- What it is: the foot of a seated robot, below the ankle. Visitors see it from the side, so it should read as a solid foot with a heel and a lifted toe.
- Datum: the ankle axis, with the foot's own underside level.
- Neighbours: two ankle cheeks, each 10 mm thick, their middles 82 mm apart. Their flat feet lie 88 mm below the axis and reach 50 mm ahead of it and behind it. Each has two M5 threads, 14 mm deep, 35 mm ahead of and behind the axis.
- Room: a pedal mechanism stands 95 mm to the inner side of the foot's middle. The foot hangs toe up by 26°, with its ankle 159 mm above the floor, and must not touch it.
- Load: its own weight only.
- Indoors, polished look wanted. Twenty a year.

One bent plate gives heel, sole and toe without a joint, and its edge shows the thickness that makes it look solid. I laser-cut it from 8 mm 5052-H32, an alloy that bends well, and polish it. Both bends have a 16 mm inner radius, twice the thickness, so the outside doesn't crack.

The flat is 196 mm long, from 64 mm behind the ankle to 132 mm ahead, and carries the whole length of the cheeks. The heel turns up by 90° and the toe by 50°. Width is 110 mm: 9 mm past the cheeks on each side, and 40 mm clear of the pedal mechanism.

Four M5 countersunk screws enter from below on 70 × 82 mm, so no heads stand out. The sinks meet the 5.5 mm holes at a depth of 2.85 mm and leave 5.15 mm of plate beyond them. Screws of 20 mm then reach 12 mm into the cheeks.

As it hangs, the heel's bend clears the floor by about 42 mm.

The model, in CadQuery:

```python
"""Sole, drawn standing on its heel: the origin is at the heel's free end, the toe points to +z and the foot's upper side to -x.
The ankle axis runs along y through x = -8, z = 88."""

import math

import cadquery as cq

CLEAR = {2: 2.4, 3: 3.4, 4: 4.5, 5: 5.5, 6: 6.6, 8: 9, 10: 11}  # ISO 273 medium
SUNK_HEAD = 2.24  # ISO 10642, in thread diameters
ANKLE_W = 72
ANKLE_CHEEK_T = 10
ANKLE_CHEEK_BOLTS = 70
ANKLE_FROM_HEEL = 64
SOLE_T, SOLE_W = 8, 110
HEEL, FLAT, TOE = 64, 196, 92  # straight lengths between the bends
BEND_R, TOE_ANGLE = 16, 50  # inner bend radius; the heel is bent by 90 degrees

OUTER_R = BEND_R + SOLE_T
BACK_X = HEEL + OUTER_R
HEEL_BEND = (HEEL, OUTER_R)
TOE_BEND = (HEEL, OUTER_R + FLAT)


def around(centre, radius, angle):
    """A point on a bend, in the side view."""
    a = math.radians(angle)
    return (centre[0] + radius * math.cos(a), centre[1] + radius * math.sin(a))


# side view of the folded sheet: underside from heel to toe, then back along the upper side
sole = (
    cq.Workplane("XZ")
    .lineTo(HEEL, 0)
    .threePointArc(around(HEEL_BEND, OUTER_R, -45), (BACK_X, OUTER_R))
    .lineTo(BACK_X, OUTER_R + FLAT)
    .threePointArc(around(TOE_BEND, OUTER_R, TOE_ANGLE / 2), around(TOE_BEND, OUTER_R, TOE_ANGLE))
    .polarLine(TOE, TOE_ANGLE + 90)
    .polarLine(SOLE_T, TOE_ANGLE + 180)
    .polarLine(TOE, TOE_ANGLE - 90)
    .threePointArc(around(TOE_BEND, BEND_R, TOE_ANGLE / 2), (HEEL + BEND_R, OUTER_R + FLAT))
    .lineTo(HEEL + BEND_R, OUTER_R)
    .threePointArc(around(HEEL_BEND, BEND_R, -45), (HEEL, SOLE_T))
    .lineTo(0, SOLE_T)
    .close()
    .extrude(SOLE_W / 2, both=True)
)

# countersunk ankle screws, from the underside
sole = (
    sole.copyWorkplane(cq.Workplane("YZ", origin=(BACK_X, 0, OUTER_R + ANKLE_FROM_HEEL)))
    .rarray(ANKLE_W + ANKLE_CHEEK_T, ANKLE_CHEEK_BOLTS, 2, 2)
    .cskHole(CLEAR[5], SUNK_HEAD * 5, 90)
)

result = sole
```
